Please design the toothed wheel that turns the tool shaft through its spline nut. Datum is the nut's end face, z pointing out of the nut.

- Nut: a 43.5 mm cylinder below z = 0, with six M5 threads on a 36 mm circle. A 20 mm shaft slides through it.
- Belt: HTD 5M, 15 mm wide, centred at z = 1.5; the ratio needs 44 teeth. The small pulley guides the belt with a flange on each side.
- Below, screw heads on a 64 mm circle rise to z = -8.
- Above, another drive turns separately. Its screw heads, on a 36 mm circle and up to 22.8 mm from the axis, come down to z = 10.25, and its flange to z = 13.

Peak torque is 9.6 N m, in both directions. We use M5 button heads, 2.75 high. Yearly need: 1,000.

The belt has to run level with the nut's end, while screw heads crowd in from both sides. I therefore put the wheel over the nut like a cup.

The teeth run from z = -7 to 10, so 17 mm for a 15 mm belt, 1 mm above the heads below. A 43.5 mm bore, 7 mm deep, centres the wheel on the nut. The web is 4 mm thick with six 5.5 mm holes; each screw passes on 9.6 / 0.018 / 6 = 89 N.

Above the web a 48 mm recess takes our own screw heads. The heads of the drive above turn over this recess too, so their small height gap never meets the rim. A 24 mm hole clears the shaft.

The small pulley guides the belt, so this one needs no flanges. Both ends stay open, and the long, narrow grooves can be milled half from each side. It is turned from 6061-T6, milled and anodised against wear.

The part in build123d (millimetres):

```python
"""Spline pulley."""

import functools
import math
from collections import namedtuple
from build123d import *

def polar(radius, angle, centre=(0, 0)):
    return centre[0] + radius * math.cos(math.radians(angle)), centre[1] + radius * math.sin(math.radians(angle))


def bolt_circle(diameter, count, start=0, centre=(0, 0)):
    return [polar(diameter / 2, start + 360 * k / count, centre) for k in range(count)]


CLEARANCE = {3: 3.4, 4: 4.5, 5: 5.5}
LEAD_IN = 0.5
NUT_D = 43.5
NOSE_HOLES = bolt_circle(36, 6)
Tooth = namedtuple("Tooth", "pitch back land half depth groove_r tip_round")  # the belt's tooth as (half width, depth), then the pulley's groove
HTD_5M = Tooth(5, 1.17, 0.57, ((0.57, 1.95), (1.15, 1.52), (1.46, 0.85), (1.55, 0.2), (1.91, 0)), 2.2, 1.6, 0.48)
Belt = namedtuple("Belt", "tooth teeth width large small heading z")
SPLINE_BELT = Belt(HTD_5M, 64, 15, 44, 16, 180, 265.5)
PULLEY_WEB, PULLEY_BORE, SPLINE_PULLEY_Z, SPLINE_PULLEY_SINK_D = 4, 24, (-7, 10), 48


def pitch_r(tooth, teeth):
    return teeth * tooth.pitch / (2 * math.pi)


UPRIGHT = (Align.CENTER, Align.CENTER, Align.MIN)
FLIP = Rot(180, 0, 0)


def half_section(*points):
    """A polygon of (radius, z), to be revolved about z."""
    with BuildSketch(Plane.XZ) as section:
        Polygon(*points, align=None)
    return section.sketch


@functools.cache
def bore(d, depth, lead_in=LEAD_IN, above=10):
    """A flat-bottomed bore below z = 0, with its lead-in."""
    with BuildPart() as hole:
        revolve(half_section((0, above), (d / 2 + lead_in, above), (d / 2 + lead_in, 0), (d / 2, -lead_in), (d / 2, -depth), (0, -depth)), Axis.Z)
    return hole.part


def tip_r(tooth, teeth):
    return pitch_r(tooth, teeth) - tooth.land


def groove_centres(tooth, teeth):
    """The centres of the groove on +x and of the round on the tooth's tip beside it; the round touches both the groove and the rim."""
    tip = tip_r(tooth, teeth)
    groove, corner, apart = tip - tooth.depth + tooth.groove_r, tip - tooth.tip_round, tooth.groove_r + tooth.tip_round
    return Vector(groove, 0), Vector(polar(corner, math.degrees(math.acos((groove**2 + corner**2 - apart**2) / (2 * groove * corner)))))


def toothed_outline(tooth, teeth, z):
    """A pulley's section: round grooves, the first on +x, between teeth with rounded tips."""
    (groove, corner), tip = groove_centres(tooth, teeth), tip_r(tooth, teeth)
    flank, land = groove + (corner - groove).normalized() * tooth.groove_r, corner.normalized() * tip
    with BuildLine() as one_pitch:
        RadiusArc((land.X, -land.Y), (flank.X, -flank.Y), -tooth.tip_round)
        ThreePointArc((flank.X, -flank.Y), (tip - tooth.depth, 0), flank)
        RadiusArc(flank, land, -tooth.tip_round)
        RadiusArc(land, Vector(land.X, -land.Y).rotate(Axis.Z, 360 / teeth), -tip)
    with BuildSketch(Plane.XY.offset(z)) as outline:
        make_face([edge.rotate(Axis.Z, 360 * k / teeth) for k in range(teeth) for edge in one_pitch.edges()])
    return outline.sketch


def nut_pulley(teeth, low, high, flange_d=0):
    """A cup over a rotary nut's nose, whose face is z = 0."""
    with BuildPart() as pulley:
        extrude(toothed_outline(HTD_5M, teeth, low), high - low, dir=(0, 0, 1))
        if flange_d:
            with Locations((0, 0, high)):
                Cylinder(flange_d / 2, PULLEY_WEB - high, align=UPRIGHT)
        with Locations(Pos(0, 0, low) * FLIP):
            add(bore(NUT_D, -low), mode=Mode.SUBTRACT)
        Hole(PULLEY_BORE / 2)
        with Locations(NOSE_HOLES):
            Hole(CLEARANCE[5] / 2)
    return pulley.part


with BuildPart() as pulley:
    add(nut_pulley(SPLINE_BELT.large, *SPLINE_PULLEY_Z))
    with Locations((0, 0, PULLEY_WEB)):
        Cylinder(SPLINE_PULLEY_SINK_D / 2, SPLINE_PULLEY_Z[1], align=UPRIGHT, mode=Mode.SUBTRACT)

result = pulley.part
```
